One side of a transport table needs a smooth skin over its 4 mm structural wall, its screw heads and the wall's edges. Measure from the table's rear end (x = 0), its underside (z = 0) and the wall's outer face. The table is 1670 mm long and 358 high as far as x = 1255; it slopes down to 290 at x = 1350 and stays there. M6 bosses stand 36 mm out at x = 107, 686 and 1222, z = 346. A lug at each end has an M6 thread facing outward along the table, 17 mm out from the wall, at z = 143; the lugs' outer faces lie 1.5 mm inside the table's ends. A box 190 x 164 mm is welded on outside, centred at x = 1442, z = 208, and must be open to the inside. A separate strip closes the slope. People brush past it; it carries no other load. 100 a year.

A skin this long must be stiff without being heavy, so I make a shallow tray from 1.5 mm DC01. Flanges on five of the six sides stiffen the face. They are 41 mm deep: the wall's outer face lies 37.5 mm behind the skin, so they lap 3.5 mm over its edge and hide it.

The slope stays unfolded, since the strip is welded there. A relief slot ends the bend next to it, so the sheet doesn't tear.

Three 6.6 mm holes along the top meet the bosses, and one in each end flange meets the lugs. The end screws hold the lower half without screws in its face. The lugs' faces are 1667 mm apart, and end flanges set exactly as far apart would jam on them with paint or a slightly short fold. So the flanges are 1668 mm apart inside, which leaves 0.5 mm of play at each end, and the end screws draw them onto the lugs. That makes the cover 1671 mm long, 0.5 mm past the table at each end. The opening for the box is 166 x 136 mm, which leaves 12 mm of sheet at the sides and 14 mm below to weld its rim to. Along the top the box's wall stands over the flange's bend, and the gap grows from 1.1 mm at the wall's inner face to 4.5 mm at its outer face, so that seam is welded with filler wire and ground flush. Laser cutting, folding and welded corners suit a hundred large covers a year.

The part in CadQuery (millimetres):

```python
"""Far cover. The table's rear end lies at x = -2095, its underside at z = 675 and the wall's outer face at y = -37.5.
The skin's outer face lies on y = 0."""

import math
import cadquery as cq

CLEARANCE = {3: 3.4, 4: 4.5, 5: 5.5, 6: 6.6, 8: 9.0, 10: 11.0, 16: 17.5}
EDGE_BREAK = 0.3  # where a hand meets a piece that isn't tumbled: blanks and tube ends are brushed, turned rims chamfered
RELIEF_EDGE = 8  # shorter edges of a tray lie inside its corners' bend reliefs
RAIL_W = 40
FRAME_HALF = 225
FRAME_INNER = FRAME_HALF - RAIL_W
LEG_T = 4
TABLE_REAR, TABLE_FRONT, TABLE_LOW, TABLE_STEP, TABLE_TOP = -2095, -425, 675, 965, 1033
SLOPE_X = (-840, -745)
INNER_HALF, SIDE_T = FRAME_INNER - LEG_T, 4
COVER_T = 1.5
COVER_R = 3
BOSS_L = 36
COVER_DEPTH = 41
COVER_PLAY = 0.5  # between each end flange and its lug, for paint and folding
COVER_ENDS = TABLE_REAR - COVER_PLAY, TABLE_FRONT + COVER_PLAY
COVER_Y = INNER_HALF + SIDE_T + BOSS_L + COVER_T
COVER_SCREW_X, COVER_SCREW_Z, END_SCREW_Y, END_SCREW_Z = (-1988, -1409, -873), 1021, 202, 818
POCKET_X = -653
POCKET_L = 190
POCKET_H = 164


def flange(a, b, t, r, depth, ears):
    """A flange folded up along the floor's side from a to b, both (x, z). The ears close the corners."""
    out = r + t
    length = math.dist(a, b)
    dx, dz = (b[0] - a[0]) / length, (b[1] - a[1]) / length
    side = cq.Workplane(cq.Plane(origin=(a[0], 0, a[1]), xDir=(-dz, 0, dx), normal=(dx, 0, dz)))
    bend = (
        side.moveTo(-out, depth)
        .lineTo(-out, out)
        .tangentArcPoint((0, 0), relative=False)
        .lineTo(t, 0)
        .lineTo(t, t)
        .lineTo(0, t)
        .tangentArcPoint((-r, out), relative=False)
        .lineTo(-r, depth)
        .close()
        .extrude(length)
    )
    wall = (
        side.workplane(offset=-ears[0])
        .moveTo(-r - t / 2, (out + depth) / 2)
        .rect(t, depth - out)
        .extrude(length + sum(ears))
    )
    return bend.union(wall)


# the floor, inside the bends; the slope has no flange
out = COVER_R + COVER_T
rear, front = COVER_ENDS[0] + out, COVER_ENDS[1] - out
run = out * (SLOPE_X[1] - SLOPE_X[0]) / (TABLE_TOP - TABLE_STEP)
floor = [
    (rear, TABLE_LOW + out),
    (front, TABLE_LOW + out),
    (front, TABLE_STEP - out),
    (SLOPE_X[1] + run, TABLE_STEP - out),
    (SLOPE_X[0] + run, TABLE_TOP - out),
    (rear, TABLE_TOP - out),
]
cover = cq.Workplane("XZ").polyline(floor).close().extrude(COVER_T)

ear = COVER_R - 0.2 * COVER_T
for k, ears in [(0, (ear, ear)), (1, (ear, ear)), (2, (ear, 0)), (4, (0, ear)), (5, (ear, ear))]:
    cover = cover.union(flange(floor[k], floor[(k + 1) % 6], COVER_T, COVER_R, COVER_DEPTH, ears))

pocket = (
    cq.Workplane("XZ", origin=(POCKET_X, 0, TABLE_STEP - POCKET_H / 2))
    .rect(POCKET_L - 24, POCKET_H - 28)
    .extrude(COVER_T)
    .edges("|Y")
    .fillet(6)
)
# bend relief
relief = (
    cq.Workplane("XZ", origin=(floor[3][0] - COVER_T, 0, floor[3][1]))
    .slot2D(6 * COVER_T, 2 * COVER_T, 90)
    .extrude(COVER_T)
)
cover = cover.cut(pocket).cut(relief)

# screw holes through the skin and both end flanges
skin_holes = (
    cq.Workplane("XZ")
    .pushPoints([(x, COVER_SCREW_Z) for x in COVER_SCREW_X])
    .circle(CLEARANCE[6] / 2)
    .extrude(COVER_T)
)
end_holes = (
    cq.Workplane("YZ", origin=(COVER_ENDS[0], END_SCREW_Y - COVER_Y, END_SCREW_Z))
    .circle(CLEARANCE[6] / 2)
    .extrude(COVER_ENDS[1] - COVER_ENDS[0])
)
cover = cover.cut(skin_holes).cut(end_holes)

# break the cut edges on both faces of the sheet, but not the lines where the bends begin
bends = cover.faces("%CYLINDER").filter(lambda f: 2 < f.BoundingBox().ylen < 5)
bend_lines = bends.edges().vals()
cover = cover.edges().filter(
    lambda e: e.Length() > RELIEF_EDGE and not any(e.isSame(line) for line in bend_lines)
).chamfer(EDGE_BREAK)

result = cover
```
